Three range sensors must watch the left half of a small robot's surroundings: one looks straight back, one straight left and one between them. Design the single piece that carries them.

Datum: the robot's centre on the floor, x right, y forwards. The only support is the left rear post, a 20 × 20 mm aluminium profile centred on (−83, −42), with a 6.2 mm slot in each face that takes M4 slot nuts. The sensors should sit about 210 mm up. Stay within x −135 and y −135. A converter fills x −129 to −79 and y −17 to 1 from 216 mm up.

Each sensor has two 2.9 mm tapping screws 20 mm apart, and a plug that runs inwards from 3 mm above them. People will bump into this piece: allow 30 N forwards at its rear edge, as far in as it reaches. Two a year.

One post has to hold a piece that reaches round a corner, so the grip matters most. A tab on the post's rear face and a cheek on its inner face each take an M4 screw, and a 5.8 mm rib sits in the rear slot. Together they resist turning about the post.

The band runs from x −20 along the rear, across the corner and forward to y 14. It is 17 mm high, with its top at 213 mm, below the converter. Its wall is 4 mm thick, with a flange at the foot, 12 mm wide and 6 mm high. A 30 N push at the inner end acts 53 mm from the post's side: 1.6 N m, about 9 MPa in that section.

Each sensor screws to two small pillars, 14 mm above the band's underside, so its plug passes over the top edge.

Everything starts from one flat underside, so it prints in PETG without support, and the bending runs along the layers.

CAD program (CadQuery, mm):

```python
"""Sensor band left. x and y are the robot's; z starts at the band's underside, 196 mm above the floor."""

from math import dist
import cadquery as cq

SIDES = (-1, 1)
CLEAR = {2: 2.4, 2.5: 2.9, 3: 3.4, 4: 4.5, 5: 5.5}  # clearance holes by thread
PILOT = {2.2: 1.9, 2.9: 2.5}  # pilot holes for tapping screws
POST = 20
POST_X = 83
POST_YS = (-42, 14)
POST_IN, POST_OUT, POST_BACK = POST_X - POST / 2, POST_X + POST / 2, POST_YS[0] - POST / 2
KEY_W, KEY_H = 5.8, 1.5  # rib that clocks a print in a post's slot
BAND_H = 17
BAND_T = 4
BAND_SIDE = 124
BAND_BACK = -127
BAND_LINE = [(20, BAND_BACK), (86, BAND_BACK), (BAND_SIDE, -70), (BAND_SIDE, 14)]
BAND_R = 20
BAND_ARM_T, BAND_ARM_H, BAND_TAB_T, BAND_TAB_H, BAND_BOLT = 4, 14, 5, 32, 23
BAND_FLANGE_W, BAND_FLANGE_T, BAND_CHEEK_BOLT = 12, 6, 8
SENSOR_X, SENSOR_Y, SENSOR_PITCH, SENSOR_DROP, PILLAR_W, PILLAR_T = 45, 0, 20, 3, 6, 9


def block(x, y, z):
    size = x[1] - x[0], y[1] - y[0], z[1] - z[0]
    return cq.Workplane("XY").box(*size, centered=False).translate((x[0], y[0], z[0]))


def round_corners(body, r):
    """Round the upright edges at the band's two rear corners."""
    a, b = [cq.selectors.NearestToPointSelector((x, y, 0)) for x, y in BAND_LINE[1:3]]
    return body.edges("|Z").edges(a + b).fillet(r)


def band_seats():
    """Where a band carries its rear, corner and side sensor: (x, y) and the way that it looks."""
    (ax, ay), (bx, by) = BAND_LINE[1:3]
    run = dist((ax, ay), (bx, by))
    return [
        ((SENSOR_X, BAND_BACK), (0, -1)),
        (((ax + bx) / 2, (ay + by) / 2), ((by - ay) / run, (ax - bx) / run)),
        ((BAND_SIDE, SENSOR_Y), (1, 0)),
    ]


def make_sensor_band_right():
    inside = [(BAND_LINE[0][0], BAND_LINE[-1][1])]
    part = round_corners(cq.Workplane("XY").polyline(BAND_LINE + inside).close().extrude(BAND_H), BAND_R)

    room = [(0, BAND_BACK), *BAND_LINE[1:3], (BAND_SIDE, POST_X), (0, POST_X)]
    for rim, floor in ((BAND_FLANGE_W, 0), (BAND_T, BAND_FLANGE_T)):
        space = cq.Workplane("XY").polyline(room).close().offset2D(-rim).extrude(BAND_H)
        part = part.cut(round_corners(space, BAND_R - rim).translate((0, 0, floor)))

    arm = (POST_OUT - BAND_ARM_T, POST_OUT)
    part = (
        part.union(block(arm, (BAND_BACK + 12, POST_BACK), (0, BAND_ARM_H)))
        .union(block((POST_IN, POST_OUT), (POST_BACK - BAND_TAB_T, POST_BACK), (0, BAND_TAB_H)))
        # floor beside the arm
        .union(block((POST_IN, arm[0]), (BAND_BACK + BAND_FLANGE_W - 1, POST_BACK), (0, BAND_FLANGE_T)))
        # cheek on the post's inner face
        .union(block((POST_IN - BAND_TAB_T, POST_IN), (POST_BACK - BAND_TAB_T, POST_BACK + POST - 2), (0, BAND_H)))
        .cut(
            cq.Workplane("YZ", origin=(POST_IN, 0, 0))
            .moveTo(POST_YS[0], BAND_CHEEK_BOLT)
            .circle(CLEAR[4] / 2)
            .extrude(-BAND_TAB_T)
        )
        .union(block((POST_X - KEY_W / 2, POST_X + KEY_W / 2), (POST_BACK, POST_BACK + KEY_H), (0, BAND_ARM_H)))
        .cut(
            cq.Workplane("XZ", origin=(0, POST_BACK, 0))
            .moveTo(POST_X, BAND_BOLT)
            .circle(CLEAR[4] / 2)
            .extrude(BAND_TAB_T)
        )
    )

    for (x, y), (u, v) in band_seats():
        face = cq.Plane((x, y, BAND_H - SENSOR_DROP), (-v, u, 0), (u, v, 0))
        pillars = (
            cq.Workplane(face)
            .pushPoints([(k * SENSOR_PITCH / 2, SENSOR_DROP - BAND_H / 2) for k in SIDES])
            .rect(PILLAR_W, BAND_H)
            .extrude(-PILLAR_T)
        )
        pilots = (
            cq.Workplane(face)
            .pushPoints([(k * SENSOR_PITCH / 2, 0) for k in SIDES])
            .circle(PILOT[2.9] / 2)
            .extrude(-PILLAR_T)
        )
        part = part.union(pillars).cut(pilots)
    return part


result = make_sensor_band_right().mirror("YZ")
```
